Behind a motor's rear shield, this fan draws air through a grille and sends it forward over the frame, equally well in either direction, at 2,900 rpm. It sits on a 28 mm steel shaft tail with a flat 11 mm from the axis, between a shoulder and a circlip 16 mm behind it; counted from that shoulder, the cowl is 108 mm in radius up to 47 mm and its grille lies at 73 mm, while three bolt heads at radii 88 to 104 reach 0.3 mm past the shoulder and the shield's hub ends 3 mm before it. It may warm by 55 K after fitting and must not rattle loose; 20,000 are made a year.

Either direction means straight radial blades. There are seven, reaching a radius of 85 mm, which clears the bolt heads by 3 mm. Polypropylene is light and tough, and at the 26 m/s of the tips its own spin stresses it by only about 905 x 26² = 0.6 MPa. Moulding gives hub, disc and blades in one shot, all 2 to 4 mm thick so that they cool evenly.

The hub needs care, since plastic outgrows steel. Over 28 mm and 55 K the bore gains about 0.15 mm. I make it 0.4 mm tight in the middle and 0.25 at the ends, drafted both ways for two pins that meet halfway, so some grip remains when warm. How much of it creep takes has to be tested. The flat carries the torque, and shoulder and circlip hold the fan lengthwise whatever the grip does.

The blades are 44 mm wide and dip towards the hub, where the air enters.

CAD program (CadQuery, mm):

```python
"""Fan."""

import math

import cadquery as cq

TAIL_R = 14
TAIL_FLAT = 11
FAN_HUB_L = 16
FAN_R = 85
FAN_DISC_R = 74
FAN_W = 44
FAN_T = 3
BLADES = 7
FAN_GRIP = 0.2


def d_section(plane, r):
    """The shaft's tail with its flat, grown or shrunk to this radius."""
    flat = TAIL_FLAT + r - TAIL_R
    half = math.sqrt(r**2 - flat**2)
    return plane.moveTo(-half, flat).threePointArc((0, -r), (half, flat)).close()


def fan_bore():
    """Drafted both ways from its middle, so that it grips from end to end."""
    middle = TAIL_R - FAN_GRIP
    end = middle + FAN_HUB_L / 2 * math.tan(math.radians(0.55))
    bore = d_section(cq.Workplane("XY"), end)
    bore = d_section(bore.workplane(offset=FAN_HUB_L / 2), middle)
    bore = d_section(bore.workplane(offset=FAN_HUB_L / 2), end)
    return bore.loft(ruled=True)


hub = TAIL_R + FAN_T + 0.5

disc = cq.Workplane(obj=cq.Solid.makeCone(FAN_DISC_R, FAN_DISC_R - 0.2, FAN_T))

# straight blades blow in either direction
blades = (
    cq.Workplane("XY")
    .polarArray((FAN_R + TAIL_R - 3) / 2, -90, 360, BLADES)
    .rect(FAN_R - TAIL_R + 3, FAN_T)
    .extrude(FAN_W, taper=0.7)
)

# the blades dip toward the hub
dip = cq.Workplane(
    obj=cq.Solid.makeCone(
        hub + 4, FAN_R / 2, FAN_W - FAN_HUB_L + 3, pnt=cq.Vector(0, 0, FAN_HUB_L - 3)
    )
)

fan = (
    disc.union(blades)
    .cut(dip)
    .union(d_section(cq.Workplane("XY"), hub).extrude(FAN_HUB_L, taper=1))
    .cut(fan_bore())
)

result = fan
```
